Keep a robot's battery from jumping off its cradle, yet let it slide out forwards without loosening anything.
- Battery: 4 kg, 140 mm wide, 94 mm high, with edges rounded to 4 mm. It slides fore and aft on the cradle's flat floor.
- Datum: the cradle floor's upper face, at the battery's middle. M5 studs stand up from it, 84 mm each side, one pair for each of two holding places, 16 mm ahead of the battery's middle and 69 mm behind it.
- The floor ends 94 mm each side.
- Load: a kerb drop jolts the robot at about 77 m/s². If it rebounds as hard, the battery pulls up with 310 N at its middle, so the front place takes 310 × 69 / 85 = 252 N.
- Dry, inside the hull.
- Two per robot, 40 a year.

A woven strap would have to be undone at every battery change. A stiff bridge can stay bolted down while the battery slides under it, so I bend one from 1.9 mm 5052-H32 sheet, 22 mm wide.

It stands 0.5 mm clear of the battery on both sides and on top: enough to slide, too little to rattle far. The feet turn outward to 94 mm, flush with the cradle's edge, with 5.5 mm holes over the studs.

In a rebound each leg of the front strap pulls 126 N, 12.6 mm inboard of its stud, which bends the foot with 1.6 N m. Across the hole 16.5 mm of width is left, so the stress is about 160 MPa, just where 5052-H32 may begin to yield. The nut stiffens this section, but a drop test must confirm it. All four bends have the same inside radius, equal to the sheet's thickness, so one bending tool makes the whole part.

CAD program (build123d, mm):

```python
"""Battery strap. Origin: on the cradle's floor, midway between the strap's own two studs; X forward, Z up."""

from build123d import *

LEFT, RIGHT = 1, -1
SIDES = (LEFT, RIGHT)
CLEAR = {3: 3.4, 4: 4.5, 5: 5.5, 6: 6.6}  # clearance holes
SHEET_T = 1.9
BATTERY_SIZE = (200, 140, 94)
CRADLE_HALF = 94
STRAP_WIDTH = 22
STRAP_STUD_Y = 84
STRAP_PLAY = 0.5
STRAP_Y, STRAP_Z = BATTERY_SIZE[1] / 2 + STRAP_PLAY, BATTERY_SIZE[2] + STRAP_PLAY
STRAP_PATH = [(-CRADLE_HALF, 0), (-STRAP_Y, 0), (-STRAP_Y, STRAP_Z), (STRAP_Y, STRAP_Z), (STRAP_Y, 0), (CRADLE_HALF, 0)]


def rod(start, way, d, length):
    return Solid.make_cylinder(d / 2, length, Plane(start, z_dir=way))


def beside(path, by):
    """A line of corners, moved to its left."""
    lefts = [Vector(a[1] - b[1], b[0] - a[0]).normalized() for a, b in zip(path, path[1:])]
    corners = [Vector(p) + (a + b) * (by / (1 + a.dot(b))) for p, a, b in zip(path, lefts[:1] + lefts, lefts + lefts[-1:])]
    return [(p.X, p.Y) for p in corners]


def folded(path, t, r):
    """The section of a bent sheet. One face follows the path, and the metal lies to its left."""
    ways, other = [Vector(b) - Vector(a) for a, b in zip(path, path[1:])], beside(path, t)
    with BuildSketch() as sketch:
        Polygon(*path, *other[::-1], align=None)
        for k in range(1, len(path) - 1):
            outer, inner = (path[k], other[k]) if ways[k - 1].cross(ways[k]).Z > 0 else (other[k], path[k])
            for corner, radius in ((inner, r), (outer, r + t)):
                fillet(sketch.vertices().sort_by_distance(corner)[0], radius)
    return sketch.sketch


ABOVE = (0, 0, 1)
CUT = Mode.SUBTRACT

with BuildPart() as strap:
    extrude(Plane.YZ * folded(STRAP_PATH, SHEET_T, SHEET_T), amount=STRAP_WIDTH / 2, both=True)
    add([rod((0, side * STRAP_STUD_Y, 0), ABOVE, CLEAR[5], SHEET_T) for side in SIDES], mode=CUT)

result = strap.part
```
